- One of four pegs that hold a robot's rear door; the operator pulls the door off and pushes it back daily, without tools.
- Datum: the middle of a rubber socket in the frame; z is the way the door comes off, x to the robot's right.
- Socket: 10 mm opening, 9 mm thick, from z -4.5 to 4.5.
- Door: a 3 mm ABS cover with a double-curved inside, given as a surface. It lies about 21 mm to the left of the peg's axis, nearly parallel to it.
- The peg is fixed to that inside, with 0.2 mm for adhesive, and nothing may show outside.
- Load: a hand's pull of 100 N, all on one peg if the door comes off askew.
- 300 a year, indoors, sometimes splashed.

The peg has to join a straight socket to a curved cover that lies beside it. So it is a stud with a block on its end, and the block's left face copies the cover's inside. That face suits no simple tool, and 300 a year don't deserve a mould, so it is printed in PA12, which is tough enough to snap daily.

The stud's head is 11.4 mm, 1.4 mm more than the socket's opening, so the rubber gives and then holds it. Its tip tapers to 7 mm to find the hole in the dark. The neck is 10.4 mm, a light squeeze that stops rattling.

The block starts at z 4.5, where it meets the socket's face and sets the door's depth. It is 26 mm wide and 30 mm long. Over that face 100 N is 0.13 MPa of shear on the adhesive. As the pull acts 21 mm to one side, it adds 100 × 21 / (26 × 30²/6) = 0.54 MPa of peel. The 85 mm² neck sees 1.2 MPa of tension. So far as the socket keeps the stud from tilting, the same lever bends the neck too, at most by 100 × 21 / (π × 10.4³/32) = 19 MPa. Together that is 20 MPa, under half of the 45 MPa or so that printed PA12 bears.

CAD program (build123d, mm):

```python
"""Left side peg."""

import functools
import math
from bisect import bisect
from itertools import accumulate
from build123d import *

BODY = (
    (170, -160, 170, 547, 286, 3.1), (300, -167, 300, 536, 283, 3.1), (420, -168, 420, 524, 279, 3.0),
    (540, -164, 540, 508, 273, 2.9), (660, -142, 660, 488, 266, 2.8), (812, -108, 812, 452, 254, 2.6),
    (918, -70, 918, 418, 240, 2.5), (958, -52, 958, 402, 232, 2.5), (981, -28, 990, 380, 224, 2.5),
    (992, 2, 1010, 350, 212, 2.5), (998, 32, 1025, 306, 192, 2.6), (1003, 56, 1032, 262, 166, 2.7),
    (1006, 72, 1032, 234, 140, 2.8),
)
SKIRT = (
    (20, -184, 20, 564, 304, 3.7), (130, -181, 130, 561, 301, 3.7), (165, -179, 165, 559, 299, 3.6),
    (182, -171, 182, 552, 293, 3.5), (190, -158, 190, 542, 284, 3.4), (192, -145, 192, 530, 274, 3.3),
)
CORNER, WIDEST, REAR_BOW, FRONT_BOW = 0.28, 0.6, 0.12, 0.36  # the plan, in parts of its length
WALL = 3
BOND = 0.2
COVER_SEAM = ((-200, 585, 0), (30, 437, 200), (176, 417, 0))
DOOR_RISE = 35
RIDGE_DROP, RIDGE_RAMP, RIDGE_DEPTH = 24, 40, 9  # the lower cover falls back under its top edge
RECESS = (280, 78, 293, -143)  # width, height, middle z, y of its floor
SCOOP_FOOT, SCOOP_DEEPEST, SCOOP_BROW, SCOOP_DEPTH, SCOOP_HALF = 680, 826, 872, 30, (82, 102)
SIDE_SKIRT_YS, SIDE_SKIRT_Z = (74, 335), 138  # where the side skirts are fixed, clear of the debris box and the roller
SIDES = (-1, 1)


@functools.cache
def ring_sizes(rows, run):
    """The sizes of the ring at run along the profile (its height, below the shoulder), on curves that never overshoot the rows."""
    steps = [max(abs(v - u) for u, v in zip(a, b)) for a, b in zip(rows, rows[1:])]
    runs = list(accumulate(steps, initial=rows[0][0]))
    rates = [[(v - u) / h for u, v in zip(a, b)] for a, b, h in zip(rows, rows[1:], steps)]
    slopes = [rates[0], *([2 * p * q / (p + q) if p * q > 0 else 0 for p, q in zip(a, b)] for a, b in zip(rates, rates[1:])), rates[-1]]
    k = min(max(bisect(runs, run) - 1, 0), len(steps) - 1)
    t, h = (run - runs[k]) / steps[k], steps[k]
    return [(1 + 2 * t) * (1 - t) ** 2 * a + t * (1 - t) ** 2 * h * p + t * t * (3 - 2 * t) * b + t * t * (t - 1) * h * q
            for a, b, p, q in zip(rows[k], rows[k + 1], slopes[k], slopes[k + 1])]


def top_run(rows):
    return rows[0][0] + sum(max(abs(v - u) for u, v in zip(a, b)) for a, b in zip(rows, rows[1:]))


def ease(t):
    return (1 - math.cos(math.pi * min(max(t, 0), 1))) / 2


def ridge(x, y, z):
    """How far the lower cover's field lies ahead of the skin."""
    (y0, z0, _), (y1, z1, _) = COVER_SEAM[:2]
    below = z0 + (y - y0) * (z1 - z0) / (y1 - y0) - z
    return RIDGE_DEPTH * ease((below - RIDGE_DROP) / RIDGE_RAMP) * ease((60 - y) / 120) * (1 - 0.6 * ease((330 - z) / 130))


def scoop(x, y, z):
    """The hollow under the oblique camera's brow."""
    up = (z - SCOOP_FOOT) / (SCOOP_DEEPEST - SCOOP_FOOT)
    half = SCOOP_HALF[0] + (SCOOP_HALF[1] - SCOOP_HALF[0]) * up
    return -SCOOP_DEPTH * ease(up) * ease((SCOOP_BROW - z) / (SCOOP_BROW - SCOOP_DEEPEST)) * ease((half + 26 - abs(x)) / 44) * (y > 300)


def skin_point(rows, run, turn, dent):
    """turn: 0 in the middle of the rear, 0.5 on the right, 1 in front."""
    z0, y0, z1, y1, half, n = ring_sizes(rows, run)
    turn = (turn + 1) % 2 - 1
    t = abs(turn)
    if 1 / 3 < t < 2 / 3:
        across, along = 1, CORNER + (1 - 2 * CORNER) * (3 * t - 1)
    else:
        s, c = math.sin(min(t, 1 - t) * 1.5 * math.pi), abs(math.cos(min(t, 1 - t) * 1.5 * math.pi))
        r = (s ** n + c ** n) ** (-1 / n)
        across, along = r * s, CORNER * (1 - r * c) if t < 0.5 else 1 - CORNER * (1 - r * c)
    across *= 1 - (REAR_BOW if along < WIDEST else FRONT_BOW) * (along - WIDEST) ** 2
    x, y, z = math.copysign(half * across, turn), y0 + (y1 - y0) * along, z0 + (z1 - z0) * along
    return Vector(x, y + (dent(x, y, z) if dent else 0), z)


@functools.cache
def skin_place(rows, run, turn, dent):
    """A point of the skin and its outward normal."""
    p = skin_point(rows, run, turn, dent)
    return p, (skin_point(rows, run, turn + 1e-4, dent) - p).cross(skin_point(rows, run + 0.05, turn, dent) - p).normalized()


@functools.cache
def skin(rows, first, last, depth=0.0, dent=None, start=1):
    """The solid inside the skin, depth under its surface, lofted through rings from run first to run last."""
    last = min(last, top_run(rows))
    count = round((last - first) / (11 if dent else 16 if last == top_run(rows) and rows is BODY else 9 if rows is SKIRT else 45))
    fine = {ridge: lambda k: 8 <= k < 40, scoop: lambda k: 20 <= k < 28}.get(dent, lambda k: False)
    turns = [(k + j / n) / 24 for k in range(48) for n in [(2 if dent is ridge else 4) if fine(k) else 1] for j in range(n)]
    rings = []
    for k in range(count + 1):
        run = first + (last - first) * k / count
        points = [p - n * depth for p, n in (skin_place(rows, run, start + t, dent) for t in turns)]
        if k in (0, count):  # the end rings are flat
            z0, y0, z1, y1, *_ = ring_sizes(rows, run)
            normal = Vector(0, z0 - z1, y1 - y0).normalized()
            level = normal.dot(Vector(0, y0, z0)) - (depth if run >= top_run(rows) - 1e-6 else 0)
            points = [p - normal * (normal.dot(p) - level) for p in points]
        rings.append(Wire([Edge.make_spline(points, periodic=True, parameters=[*turns, 2])]))
    return Solid.make_loft(rings)


def recessed(body, depth):
    """The body less the long recess of the lower cover."""
    width, height, z, floor = RECESS
    with BuildPart() as pocket:
        for out, grow in ((0, -11), (28, 8)):
            with BuildSketch(Plane.XZ.offset(out - floor - depth)):
                with Locations((0, z)):
                    SlotOverall(width + 2 * grow + 1.06 * depth, height + 2 * grow + 1.06 * depth)
        loft()
        fillet(pocket.faces().sort_by(Axis.Y)[-1].edges(), 8 + depth)
    cut = (body - pocket.part).solid()
    rim = max(cut.faces(), key=lambda f: f.area).inner_wires()[0]
    return cut.fillet(8 - depth, rim.edges())


@functools.cache
def body_of(zone, depth=0.0):
    """The solids that the covers are cut from."""
    if zone == "lower":
        return recessed(skin(BODY, 175, 600, depth, ridge), depth)
    return {"middle": lambda: skin(BODY, 170, 950, depth), "front": lambda: skin(BODY, 170, 830, depth, None, 0),
            "hood": lambda: skin(BODY, 750, math.inf, depth), "mask": lambda: skin(BODY, 560, math.inf, depth, scoop, 0),
            "rear skirt": lambda: skin(SKIRT, 20, math.inf, depth), "front skirt": lambda: skin(SKIRT, 20, math.inf, depth, None, 0)}[zone]()


@functools.cache
def on_skin(zone, x, y, z):
    """The plane that touches the outside at a place. Of x, y and z, one is "+" or "-": the side it is sought from."""
    way = Vector(*((1 if v == "+" else -1) if isinstance(v, str) else 0 for v in (x, y, z)))
    start = Vector(*(0 if isinstance(v, str) else v for v in (x, y, z)))
    point, normal = max(body_of(zone).find_intersection_points(Axis(start, way)), key=lambda hit: hit[0].dot(way))
    normal *= math.copysign(1, normal.dot(way))
    return Plane(point, x_dir=Vector(0, 0, 1).cross(normal) if abs(way.Z) < 1 else Vector(0, 1, 0).cross(normal), z_dir=normal)


def region(*corners):
    """A face in the side view through corners (y, z) or (y, z, radius)."""
    with BuildSketch() as s:
        Polygon(*(c[:2] for c in corners), align=None)
        for c in corners:
            if len(c) > 2 and c[2]:
                fillet(s.vertices().sort_by_distance(c[:2])[0], c[2])
    face = s.sketch.face()
    return face if face.normal_at().Z > 0 else -face


SKIRT_STUDS = [("rear skirt", "-", y, SIDE_SKIRT_Z) for y in SIDE_SKIRT_YS]  # the left skirt pulls off by hand, for the debris box and the roller


def stud_planes():
    return [on_skin(*spot) for spot in SKIRT_STUDS]


X = Vector(1, 0, 0)
Z = Vector(0, 0, 1)
HERE = [Location()]


def place(x, y, z, way=Z, across=None):
    """Where a copy or a hole stands, with its own z axis along way."""
    return Location(Plane((x, y, z), x_dir=across, z_dir=way))


def on_skin_at(planes, z=0):
    return [Location(plane.offset(z)) for plane in planes]


def block(xs, ys, zs, radius=0, at=HERE, mode=Mode.ADD):
    """A box between limits, with rounded upright edges."""
    for a in at:
        with BuildSketch(Plane(a * Pos(sum(xs) / 2, sum(ys) / 2, zs[0]))) as s:
            RectangleRounded(xs[1] - xs[0], ys[1] - ys[0], radius) if radius else Rectangle(xs[1] - xs[0], ys[1] - ys[0])
        extrude(s.sketch, zs[1] - zs[0], mode=mode)


def both(half):
    return -half, half


def lathe(*profile, at=HERE, mode=Mode.ADD):
    """A body of revolution about z from corners (diameter, z) or (diameter, z, radius)."""
    for a in at:
        revolve(a * (Plane.XZ * region(*((c[0] / 2, *c[1:]) for c in profile))), Axis(a), mode=mode)


PLATE_T = 5
CATCH_HOLE = 14
STUD_STAND = 13
DOOR_WAY = Vector(0, -math.cos(math.radians(DOOR_RISE)), math.sin(math.radians(DOOR_RISE)))
DOOR_CATCHES = {"Top shelf": (150, -66, 779), "Tank shelf": (252, 122, 447)}  # the right-hand ones


def catches(plate):
    """The rubber sockets that a plate carries. z = 0 is the middle of the tab, and the stud comes from +z."""
    if plate == "Chassis":
        return on_skin_at(stud_planes(), -WALL - STUD_STAND - PLATE_T / 2)
    return [place(s * x, y, z, DOOR_WAY, X) for name, (x, y, z) in DOOR_CATCHES.items() if name == plate for s in SIDES]


def ball_stud():
    """It comes from +z and snaps through a rubber socket."""
    bore_d, half = CATCH_HOLE - 4, PLATE_T / 2 + 2
    lathe((0, -half - 6), (bore_d - 3, -half - 6), (bore_d + 1.4, -half - 2), (bore_d + 1.4, -half - 1), (bore_d + 0.4, -half), (bore_d + 0.4, half), (0, half))


plate = "Tank shelf"
s = -1
walls = 1

at, shoulder = catches(plate)[s > 0], PLATE_T / 2 + 2
with BuildPart() as p:
    if plate == "Top shelf":
        block(both(13), both(12), (shoulder, 70), 4)
    else:
        block(sorted((-s * 10, s * 40)), both(13), (shoulder, shoulder + 30), 4)
    add(at.inverse() * body_of("middle", walls * (WALL + BOND)), mode=Mode.INTERSECT)
    ball_stud()

result = p.part
```
